Between the motor and the main roller of a robot vacuum, one intermediate gear turns at 1,800 rpm on a fixed 2 mm steel pin. Positions along the pin are from the motor's mounting face. The motor's acetal pinion has 12 teeth of module 0.5, shifted +0.3, lies 19.5 mm away and spans 11.3 to 14.9 mm. The roller's acetal gear has 36 teeth of module 0.6, shifted −0.3, lies 18 mm away and spans 6.5 to 11 mm. The reductions wanted are 5.5 and 1.5. The pin's supports, 5.4 and 5 mm across, end at 6.3 and 14.7 mm, and the greased housing leaves a radius of 17.8 mm. If a rug jams the roller, it is held with 0.3 N m. One is used in each of 30,000 robots a year.

A jam at the roller means 0.3 / 0.0108 = 28 N on the output teeth. Nylon carries that, and pairs well with acetal on both sides. One moulding holds both sets of teeth.

The reductions fix 66 teeth of module 0.5 for the wheel and 24 of module 0.6 for the pinion. The wheel is 33.7 mm across, so it must pass over the roller's gear: it starts at 11.5 mm, 0.5 above it, and is 3 mm wide. The pinion fills the 5 mm below.

A solid pinion of that diameter would be a thick lump that sinks and distorts its teeth. So a ring-shaped pocket, 5.3 mm deep, is cored from its end. It leaves a rim of 1.7 mm under the teeth and a sleeve of 1.5 mm round the 2.12 mm bore. The sleeve's end runs on the pin's support. The gear is 8 mm long, with 0.2 mm free at each end.

The model, in build123d:

```python
"""Brush cluster."""

import math
from functools import cache
from build123d import *

SHIFT, BACKLASH = 0.3, 0.09
BRUSH_WHEEL = (0.5, 66)
BRUSH_PINION = (0.6, 24)
GEAR_BORE = 2.12


def polar(r, angle, x=0, y=0):
    return x + r * math.cos(math.radians(angle)), y + r * math.sin(math.radians(angle))


def polygon(points, r=0):
    face = Face(Wire.make_polygon([(x, y, 0) for x, y in points]))
    face = face if face.normal_at().Z > 0 else Face(Wire.make_polygon([(x, y, 0) for x, y in points[::-1]]))
    return face.fillet_2d(r, face.vertices()) if r else face


def prism(face, z0, z1, draft=0):
    """The outline at z0, drawn to z1 and narrowing on the way by the draft."""
    way = 1 if z1 > z0 else -1
    solid = Solid.extrude(Pos(0, 0, z0) * face, (0, 0, z1 - z0))
    sides = [f for f in solid.faces() if f.bounding_box().size.Z > abs(z1 - z0) / 2]
    return solid.draft(sides, Plane((0, 0, z0), z_dir=(0, 0, way)), draft) if draft else solid


def post(x, y, d, z0, z1, draft=0):
    """A round post or hole, d across at z0."""
    base, height = Plane((x, y, z0), x_dir=(1, 0, 0), z_dir=(0, 0, z1 - z0)), abs(z1 - z0)
    return Solid.make_cone(d / 2, d / 2 - height * math.tan(math.radians(draft)), height, base) if draft else Solid.make_cylinder(d / 2, height, base)


def turned(profile, x=0, y=0):
    """A profile of (r, z) revolved about z; (r, z, radius) rounds that corner."""
    face = polygon([p[:2] for p in profile])
    for p in profile:
        if len(p) > 2:
            face = face.fillet_2d(p[2], [face.vertices().sort_by_distance((*p[:2], 0))[0]])
    return Pos(x, y) * Solid.revolve(Plane.XZ * face, 360, Axis.Z).rotate(Axis.Z, 180)


def cut(*shapes):
    add(list(shapes), mode=Mode.SUBTRACT)


@cache
def teeth(gear, pinion):
    """A 20 degree involute outline. A pinion has a tooth on the x axis, a wheel a gap."""
    (m, count), shift, pressure = gear, SHIFT if pinion else -SHIFT, math.radians(20)
    pitch = m * count / 2
    base, tip, root = pitch * math.cos(pressure), pitch + m * (0.95 + shift), pitch - m * (1.25 - shift)
    involute = lambda a: math.tan(a) - a
    at_pitch = (m * (math.pi / 2 + 2 * shift * math.tan(pressure)) - BACKLASH * (0.4 if pinion else 1.6)) / (2 * pitch)
    half = lambda r: math.degrees(at_pitch + involute(pressure) - involute(math.acos(min(base / r, 1))))
    radii, edges = (root, (max(root, base) + tip) / 2, tip), []
    for k in range(count):
        a = (k + (0 if pinion else 0.5)) * 360 / count
        rise, fall = [polar(r, a - half(r)) for r in radii], [polar(r, a + half(r)) for r in radii[::-1]]
        edges += [Edge.make_three_point_arc(*rise), Edge.make_line(rise[2], fall[0]), Edge.make_three_point_arc(*fall), Edge.make_line(fall[2], polar(root, a + 360 / count - half(root)))]
    return Face(Wire(edges))


with BuildPart() as gear:
    add([prism(teeth(BRUSH_WHEEL, False), 11.5, 14.5), prism(teeth(BRUSH_PINION, True), 6.5, 11.5)])
    cut(post(0, 0, GEAR_BORE, 0, 20), turned([(2.6, 6.5), (4.9, 6.5), (4.8, 11.8), (2.7, 11.8)]))

result = gear.part
```
